- Outer skin of a fold-down front door on a laboratory instrument; it is what customers see and touch.
- Datum: x from the centreline; z from the bench; depth from the door's front face.
- The opening is 1,252 mm wide. It ends at z 336 over the outer 35 mm at each end; between these, a finger recess 34 mm deep runs above the door up to z 367. The hinge axis is at z 35, 26 mm deep.
- Five stiffening ribs, 44 mm wide, are glued inside at x 0, ±250 and ±505. Their rear faces, 20 mm deep, carry a flat steel liner, which the skin must not touch.
- A fixed mains switch with a 26 × 34 mm bezel must be reachable at (557, 114) with the door shut.
- The user pulls at the top edge with up to 33 N.
- Wiped with 70% ethanol, in a room at 15 to 32 °C.
- 150 a year, without an injection mould.

A panel this large, at 150 a year, suits thermoforming: ABS sheet drawn over a simple form, then trimmed by router and painted. The ribs and liner carry the door's loads, so the skin can be a plain shallow tray with a 2.6 mm wall.

It measures 1,246 × 291 mm and leaves 3 mm to the opening at both sides and, at its two ends, at the top. The sides have 3° of draft so that the part leaves its form. The front edge is rounded to 5.6 mm, and the corners to 8 mm below and 13 mm above, which keeps the sheet from thinning sharply there and is kinder to the hand.

The rim is trimmed at 19.6 mm depth. The liner then rests on the ribs at 20 mm and clears the rim by 0.4 mm, so small errors of trimming do not rock it.

A routed opening of 30 × 39 mm leaves 2 and 2.5 mm around the switch's bezel, since the door moves and the switch does not.

The part in FreeCAD (millimetres):

```python
"""Flap. x runs from the centreline; y is the height above the bench; z runs forward from the trimmed rim, so the front face is at z = 19.6."""

import math

import FreeCAD as App
import Part
from FreeCAD import Vector

PANEL_X = 623
PANEL_DEPTH = 20
PANEL_WALL = 2.6
DRAFT = 3
FLAP_DEPTH = PANEL_DEPTH - 0.4  # the liner bears on the ribs, clear of the trimmed rim
FLAP_Z = (42, 333)
SWITCH_AT = (557, 114)


def outline(box, radii, inset=0, z=0):
    """A wire round box = (u0, u1, v0, v1) with rounded corners, anticlockwise from (u0, v0), drawn in by inset."""
    u0, u1, v0, v1 = box[0] + inset, box[1] - inset, box[2] + inset, box[3] - inset
    corners = [Vector(u0, v0, z), Vector(u1, v0, z), Vector(u1, v1, z), Vector(u0, v1, z)]
    arcs = []
    for i, corner in enumerate(corners):
        r = radii[i] - inset
        back = (corners[i - 1] - corner).normalize() * r
        ahead = (corners[(i + 1) % 4] - corner).normalize() * r
        middle = corner + (back + ahead) * (1 - math.sqrt(0.5))
        arcs.append((corner + back, middle, corner + ahead))
    edges = []
    for i, arc in enumerate(arcs):
        edges.append(Part.Arc(*arc).toShape())
        edges.append(Part.LineSegment(arc[2], arcs[(i + 1) % 4][0]).toShape())
    return Part.Wire(edges)


def tray(box, radii, height, edge, wall=0):
    """A drafted body with a rounded top edge, over box = (u0, u1, v0, v1) at z = 0; with wall, the room inside it, which is the forming tool."""
    inset = wall / math.cos(math.radians(DRAFT))
    top = height - wall
    top_inset = inset + top * math.tan(math.radians(DRAFT))
    body = Part.makeLoft([outline(box, radii, inset), outline(box, radii, top_inset, top)], True, True)
    rim = [e for e in body.Edges if e.CenterOfMass.z > top - 0.01]
    return body.makeFillet(edge - wall, rim)


FLAP_FORM = ((-PANEL_X, PANEL_X, *FLAP_Z), (8, 8, 13, 13), FLAP_DEPTH, 5.6)

flap = tray(*FLAP_FORM).cut(tray(*FLAP_FORM, PANEL_WALL))

u, v = SWITCH_AT
switch = outline((u - 30 / 2, u + 30 / 2, v - 39 / 2, v + 39 / 2), (3.2, 3.2, 3.2, 3.2))
flap = flap.cut(Part.Face(switch).extrude(Vector(0, 0, PANEL_DEPTH)))

result = flap
Part.show(result)
```
